Two ball bearings carry a short gear shaft in a robot's wrist. A screw at the shaft's end clamps the pulley and both inner rings together, and something between the rings must take that force so the balls don't. Datum: the front face of the first bearing.

- Bearings 20 x 42 x 12, at 0 to 12 mm and 34 to 46 mm; their inner rings are 27 mm across.
- Shaft: 20.01 mm.
- Fixed housing between the bearings: 37 mm bore.
- Clamping force from an M6 screw: about 8 kN.
- It turns with the shaft at 3,600 rpm.
- Three for each robot, 3,000 a year.

The clamping force has to pass from ring to ring without touching anything that stands still. A plain sleeve, 22 mm long, fills the gap between the bearings. At 26 mm outside it bears on the inner rings only and clears the housing by 5.5 mm a side. The 20.2 mm bore slides over the shaft.

Chamfers of 0.6 mm on all edges keep burrs off the rings and leave 123 mm² of end face: 8,000 / 123 = 65 MPa, light for C45. The sleeve is turned from bar, which gives the square ends that the rings need.

The model, in CadQuery:

```python
"""Bearing spacer, along z; the front face of the first bearing lies at z = 37."""

import cadquery as cq

LEAD_IN = 0.6  # chamfer on seats, spigots and shaft ends
BEARING_SPACER = (49, 71, 26, 20.2)  # between the inner rings, so that the pulley's screw doesn't load the balls

start, end, outside, inside = BEARING_SPACER

spacer = (
    cq.Workplane("XY", origin=(0, 0, start))
    .circle(outside / 2)
    .circle(inside / 2)
    .extrude(end - start)
    .edges("%CIRCLE")
    .chamfer(LEAD_IN)
)

result = spacer
```
